Along the upper left edge of a robot's computer case, seen from its rear, this part joins the lid to the side wall, both of 1.5 mm sheet, and backs up a carrying handle on the lid. The edge is 305 mm long inside, and other corner parts take 20 mm at each end. From the edge's middle, positive toward the case's front, the wall has M3 clearance holes at 0, ±52 and ±104 mm, and the lid at 0 and ±104 mm. The handle's M4 screws come up from inside, through the lid, at -31 and +53 mm. All the holes lie 12 mm from the inner corner. One handle may have to lift the whole case, 8.9 kg, with a jerk that doubles the load. The vehicle needs one, and we build one vehicle a year.

A jerked lift puts 2 x 8.9 x 9.81 = 175 N on the handle, too much to hang on thin sheet alone. Stock aluminium angle of 20 x 20 x 3 mm lies under the lid, so the handle's screw heads pull on 3 mm of metal. Five screws then pass the load to the side wall, about 35 N each.

The angle is sawn to 264 mm, which leaves 0.5 mm to the corner parts at either end. Its eight M3 holes are tapped straight into the 3 mm legs, so the case closes from outside without loose nuts.

The handle's two holes are plain, 4.5 mm, because those screws thread into the handle. They follow the handle's place, 11 mm off the middle.

The model, in build123d:

```python
"""Far handle angle; far is the left wall, seen from the case's rear.

x runs down the side wall and y inward under the lid, both from the inner corner. z runs from the edge's middle toward the case's rear,
so the brief's places along the edge change sign here.
"""

from functools import cache
from build123d import *

CLEAR = {3: 3.4, 4: 4.5, 5: 5.5, 6: 6.6}  # clearance holes
DECK_TOP = 52
SHEET, ANGLE_HOLE = 1.5, 12
ANGLE, ANGLE_T, ANGLE_GAP = 20, 3, 0.5
WALLS = {"near": ((0, -1, 0), (1, 0, 0)), "far": ((0, 1, 0), (-1, 0, 0)), "front": ((1, 0, 0), (0, 1, 0)),
         "rear": ((-1, 0, 0), (0, -1, 0)), "lid": ((0, 0, 1), (1, 0, 0)), "floor": ((0, 0, -1), (1, 0, 0))}  # outward, and along
EDGES = {"upright": [(a, b) for a in ("near", "far") for b in ("front", "rear")],
         "long": [(a, b) for b in ("floor", "lid") for a in ("near", "far")],
         "cross": [(a, b) for b in ("floor", "lid") for a in ("front", "rear")]}


def row(count, pitch, middle=0):
    return [middle + (k - (count - 1) / 2) * pitch for k in range(count)]


def facing(point, way, along=None):
    """A place at a point, with its z along way."""
    return Plane(origin=point, x_dir=along, z_dir=way).location


class Case:
    """A place on a wall is (x, z) on near and far, (y, z) on front and rear, (x, y) on lid and floor; these two are as thick as plates says."""

    def __init__(self, x0, x1, width, z0, z1, plates, rows):
        self.x0, self.x1, self.y1, self.z0, self.z1, self.plates, self.rows = x0, x1, width / 2, z0, z1, plates, rows
        self.centre, self.size = Vector((x0 + x1) / 2, 0, (z0 + z1) / 2), Vector(x1 - x0, width, z1 - z0)

    def thick(self, wall):
        return self.plates if wall in ("lid", "floor") else SHEET

    def inner(self, way):
        return abs(self.size.dot(Vector(way))) - 2 * (self.plates if Vector(way).Z else SHEET)

    def plane(self, wall):
        out, along = WALLS[wall]
        return Plane(self.centre + Vector(out) * self.inner(out) / 2, along, out)

    def point(self, wall, at, out=0):
        o, (a, b) = self.plane(wall).origin, at
        spot = (a, o.Y, b) if wall in ("near", "far") else (o.X, a, b) if wall in ("front", "rear") else (a, b, o.Z)
        return Vector(spot) + Vector(WALLS[wall][0]) * out

    def flat(self, wall, at):
        return tuple(self.plane(wall).to_local_coords(self.point(wall, at)))[:2]

    def outside(self, wall, at, out=0):
        return facing(self.point(wall, at, self.thick(wall) + out), *WALLS[wall])

    def inside(self, wall, at, inward=0):
        return facing(self.point(wall, at, -inward), -Vector(WALLS[wall][0]), -Vector(WALLS[wall][1]))

    def panel_size(self, wall):
        x, y, z = self.size
        return (x, y) if wall in ("lid", "floor") else (x if wall in ("near", "far") else y - 2 * SHEET, z - 2 * self.plates)

    def angle_length(self, kind):
        return self.inner((0, 0, 1)) if kind == "upright" else self.inner((1, 0, 0) if kind == "long" else (0, 1, 0)) - 2 * (ANGLE + ANGLE_GAP)

    def angle_places(self, kind):
        normals = [(Vector(WALLS[a][0]), Vector(WALLS[b][0])) for a, b in EDGES[kind]]
        return [facing(self.centre + a * self.inner(a) / 2 + b * self.inner(b) / 2, b.cross(a), -b) for a, b in normals]

    @cache
    def screws(self):
        """Wall, the wall that meets it there, and the point under the head."""
        found = []
        for kind, pairs in EDGES.items():
            for (a, b), place in zip(pairs, self.angle_places(kind)):
                found += [(a, b, (place * Pos(ANGLE_HOLE, -self.thick(a), t)).position) for t in self.rows[kind][0]]
                found += [(b, a, (place * Pos(-self.thick(b), ANGLE_HOLE, t)).position) for t in self.rows[kind][1]]
        return found


FOOT_BASE = 5
COMPUTER = Case(5, 313, 424, DECK_TOP + FOOT_BASE, 252, SHEET, {"upright": (row(5, 39), row(4, 38)), "long": (row(5, 52), row(3, 104)), "cross": (row(6, 65), row(4, 108))})
HANDLE_X = 170
HANDLE_PITCH = 84
HANDLE_ROW = row(2, HANDLE_PITCH, HANDLE_X - COMPUTER.centre.X)
case = COMPUTER
kind = "long"
handle = [-t for t in HANDLE_ROW]

with BuildPart() as bar:
    with BuildSketch():
        Rectangle(ANGLE, ANGLE_T, align=Align.MIN)
        Rectangle(ANGLE_T, ANGLE, align=Align.MIN)
    extrude(amount=case.angle_length(kind) / 2, both=True)
    with Locations([facing((ANGLE_HOLE, 0, t), (0, -1, 0)) for t in case.rows[kind][0]] + [facing((0, ANGLE_HOLE, t), (-1, 0, 0)) for t in case.rows[kind][1]]):
        Hole(1.5, ANGLE_T)
    for t in handle:
        with Locations(facing((0, ANGLE_HOLE, t), (-1, 0, 0))):
            Hole(CLEAR[4] / 2, ANGLE_T)

result = bar.part
```
